Driven gear of a 15:1 worm set with a hollow output. Datum: wheel axis x, mid-plane x = 0.

- Worm: hardened and polished steel, two starts, right-handed, axial module 3.15, straight 20° flanks in the axial section; diameters 30 mean, 36.3 tip, 22.4 root. Its axis is 63 mm away at right angles.
- The worm is screwed in after the wheel is fitted; its leading end is 22 mm thick.
- Hub: cast iron, seat 64.06 from x = −13 to 12.5. A round-ended key, 18 wide and 36 long, centred on x = 0, stands 4 mm proud of it.
- Hub collar, 88 across, against the face at x = −13: four 5.5 holes on a 76 circle, the first 45° from the key, for M5 screws that reach 8 mm past it.
- Room: a drum 106 mm across inside.
- Load: 120 Nm, either direction, sliding in oil.
- The shop has no hob that matches the worm.
- 20,000 a year.

Hard steel slides on these teeth, so the wheel is phosphor bronze, turned from centrifugally cast tube.

- 30 teeth on a two-start worm give 15:1.
- The rim is turned to 104 mm with a throat of 11.85 mm radius about the worm's axis. That wraps the worm, clears its root by 0.6 mm and lets the 22 mm end pass.
- With no matching hob, the gaps are ball milled to the shape that the thread sweeps, then run in. Their roots are fully round and clear the worm's tip by 0.9 mm.
- Backlash is 0.2 mm, and the flanks ease away toward the faces by 0.03 mm, so contact starts in the middle.
- The keyway is broached right through. At 120 Nm the key's 18 mm straight flank presses at 3,750 N / (18 × 4) = 52 MPa. At least 6 mm of bronze stays between the keyway's corners and the tooth roots.
- Four M5 threads, 10 deep, take the collar's screws.

The part in CadQuery (millimetres):

```python
"""Worm wheel."""

from math import acos, atan2, copysign, cos, hypot, pi, radians, sin, sqrt, tan
import cadquery as cq

CENTRES = 63
MODULE, STARTS, TEETH, FLANK, WORM_MEAN_R, BACKLASH, CROWN = 3.15, 2, 30, 20, 15, 0.2, 0.03
AXIAL_PITCH, WHEEL_PITCH_R, WHEEL_R = pi * MODULE, TEETH * MODULE / 2, 52
LEAD = STARTS * AXIAL_PITCH
THROAT_R, GAP_R = WORM_MEAN_R - MODULE, WORM_MEAN_R + 1.3 * MODULE  # the wheel's tips and roots, about the worm's axis
WHEEL_W = 26
WHEEL_BORE = 64
WHEEL_KEY = 18
WHEEL_KEY_H = 11
WHEEL_KEY_SUNK = 7
WHEEL_SCREW_R = 38
WHEEL_SCREW, WHEEL_SCREW_PITCH, WHEEL_SCREW_DEPTH = 5, 0.8, 10
X, Z = cq.Vector(1, 0, 0), cq.Vector(0, 0, 1)

DRILL_SIZE = WHEEL_SCREW - WHEEL_SCREW_PITCH
DRILL_DEPTH = WHEEL_SCREW_DEPTH + 1.5 * WHEEL_SCREW_PITCH + 0.1


def thread_half(radius):
    """Half the axial thickness of the worm's thread."""
    return AXIAL_PITCH / 4 + (WORM_MEAN_R - radius) * tan(radians(FLANK))


# (station, radius)
WHEEL_SECTION = [(1 - WHEEL_W / 2, WHEEL_BORE / 2), (-WHEEL_W / 2, WHEEL_BORE / 2 + 1), (-WHEEL_W / 2, WHEEL_R - 2), (2 - WHEEL_W / 2, WHEEL_R)]
WHEEL_KEY_TO = WHEEL_BORE / 2 + WHEEL_KEY_H - WHEEL_KEY_SUNK + 0.4


def gap_point(x, t):
    """A point of the wheel's lowest gap, from one tip (t = -1) through the root to the next: as far as the thread sweeps when the two roll."""
    side, root = copysign(1, t), CENTRES - sqrt(GAP_R ** 2 - x ** 2)
    radius, play = root + (WHEEL_R + 0.2 - root) * t ** 2, BACKLASH / 2 + CROWN * (2 * x / WHEEL_W) ** 2
    nose = (thread_half(GAP_R) + play) * tan(radians(45 + FLANK / 2))  # a full round root

    def swept(turn):
        y, z = radius * sin(turn), CENTRES - radius * cos(turn)
        cap = hypot(x, z) - GAP_R + nose
        thick = sqrt(abs(nose ** 2 - cap ** 2)) if cap > nose * sin(radians(FLANK)) else thread_half(hypot(x, z)) + play
        return side * turn + (thick - side * (y - LEAD * atan2(x, z) / (2 * pi))) / WHEEL_PITCH_R

    angle = side * max(swept(acos(root / radius) * k / 100) for k in range(-100, 101))
    return cq.Vector(x, radius * sin(angle), -radius * cos(angle))


# Throated teeth that wrap the worm and bear on lines; they are ball milled and run in, in place of a hob that matches the worm
sections = []
for k in range(-5, 6):
    points = [gap_point(k * (WHEEL_W + 0.4) / 10, n / 10) for n in range(-10, 11)]
    curve = cq.Edge.makeSpline(points, parameters=list(range(len(points))))
    lid = cq.Wire.makePolygon([points[-1], points[-1] - Z, points[0] - Z, points[0]])
    sections.append(cq.Wire.assembleEdges([curve, *lid.Edges()]))
gap = cq.Solid.makeLoft(sections)
gaps = cq.Workplane().newObject([gap.rotate(cq.Vector(), X, 360 * k / TEETH) for k in range(TEETH)])

wheel = (
    cq.Workplane("XY")
    .polyline(WHEEL_SECTION + [(-x, r) for x, r in WHEEL_SECTION[::-1]])
    .close()
    .revolve(360, (0, 0, 0), (1, 0, 0))
    .cut(cq.Workplane(obj=cq.Solid.makeTorus(CENTRES, THROAT_R, cq.Vector(), X)))
    .cut(gaps)
)

# Tapped holes
wheel = (
    wheel.copyWorkplane(cq.Workplane("YZ", origin=(-WHEEL_W / 2, 0, 0)))
    .polarArray(WHEEL_SCREW_R, 45, 360, 4)
    .circle(WHEEL_SCREW / 2)
    .cutBlind(WHEEL_SCREW_DEPTH)
    .polarArray(WHEEL_SCREW_R, 45, 360, 4)
    .circle(DRILL_SIZE / 2)
    .cutBlind(DRILL_DEPTH)
)

# Keyway
wheel = wheel.cut(cq.Workplane("XY").box(WHEEL_W, WHEEL_KEY_TO, WHEEL_KEY, centered=(True, False, True)))

result = wheel
```
